At the front of a welding robot's wrist sits a bought gear whose flange would otherwise lie open to spatter. A part is wanted that covers this flange and carries the fixed half of a zero reference for the last axis, readable from the front. From the wrist's centre, the gear's flange is 79 mm in diameter from 64 to 70 mm, and its body 60 mm in diameter from there to 84 mm. Six M4 cap screws on a 71 mm circle clamp the flange to the wrist's face at 64 mm. When the wrist bends fully it dips into a hollow of the forearm, so nothing may exceed 88 mm in diameter, nor stand beyond 84 mm, where the tool flange turns. Build rate: 1,500 a year.

The gear's own screws can hold the cover too, so it needs no fixing of its own. It is a stepped ring, turned from 6061-T6 bar, drilled on the mill and anodised.

The ring bears on the front of the gear's flange at 70 mm. Its skirt stops at 64.5 mm, half a millimetre short of the wrist, so the screws clamp the gear and not the skirt. It clears flange and body by 0.2 mm all round, because the gear has its own pilot.

The outside is 84 mm, which leaves 2.3 mm of skirt and stays within the forearm's hollow. The front is at 78 mm. Counterbores 4.5 mm deep sink the 4 mm screw heads and leave 3.5 mm of metal under them. The front edge has a 1.5 mm chamfer.

The zero line is milled across the front face between two screws, 1 mm wide and 0.3 mm deep.

The model, in OpenSCAD:

```openscad
// Wrist ring.

$fn = 192;
eps = 0.01;

WRIST_NOSE = 64;
J6_FLANGE = 79;
J6_BODY = 60;
J6_FLANGE_TO = 70;
RING_D = 84;  // it swings into the forearm's cast scoops at both ends of J5
RING_TO = 78;
WRIST_RING = [
    [J6_FLANGE / 2 + 0.2, WRIST_NOSE + 0.5, 0.3],
    [RING_D / 2, WRIST_NOSE + 0.5, 0.5],
    [RING_D / 2, RING_TO, 1.5],
    [J6_BODY / 2 + 0.2, RING_TO, 0.5],
    [J6_BODY / 2 + 0.2, J6_FLANGE_TO, 0.5],
    [J6_FLANGE / 2 + 0.2, J6_FLANGE_TO, 0]
];

// J6 gear bolts, M4
BOLT_CIRCLE = 71;
BOLT_COUNT = 6;
BOLT_FIRST = 30;
CLEARANCE = 4.5;
COUNTERBORE = 8;
SUNK = 4.5;

ZERO_LINE = [1, 0.3];  // width and depth of the lines on ring and flange that meet at J6's zero

function xy(p) = [p[0], p[1]];

// The point at a distance from p towards q
function toward(p, q, distance) = xy(p) + (xy(q) - xy(p)) * distance / norm(xy(q) - xy(p));

// The points (r, z) of a turned profile; the third number at a point is its chamfer.
function corners(profile) = let (n = len(profile)) [
    for (i = [0 : n - 1])
        let (p = profile[i], before = profile[(i + n - 1) % n], after = profile[(i + 1) % n])
            each p[2] == 0 ? [xy(p)] : [toward(p, before, p[2]), toward(p, after, p[2])]
];

module turned(profile) {
    rotate_extrude()
        polygon(corners(profile));
}

module bolt_hole() {
    // counterbore
    translate([0, 0, RING_TO - SUNK])
        cylinder(d = COUNTERBORE, h = SUNK + eps);
    // clearance hole
    translate([0, 0, J6_FLANGE_TO - 0.5])
        cylinder(d = CLEARANCE, h = RING_TO - SUNK - J6_FLANGE_TO + 0.5 + eps);
}

module zero_line() {
    translate([J6_BODY / 2, -ZERO_LINE[0] / 2, RING_TO - ZERO_LINE[1]])
        cube([(RING_D - J6_BODY) / 2, ZERO_LINE[0], ZERO_LINE[1] + eps]);
}

difference() {
    turned(WRIST_RING);
    for (k = [0 : BOLT_COUNT - 1])
        rotate([0, 0, BOLT_FIRST + 360 * k / BOLT_COUNT])
            translate([BOLT_CIRCLE / 2, 0, 0])
                bolt_hole();
    zero_line();
}
```
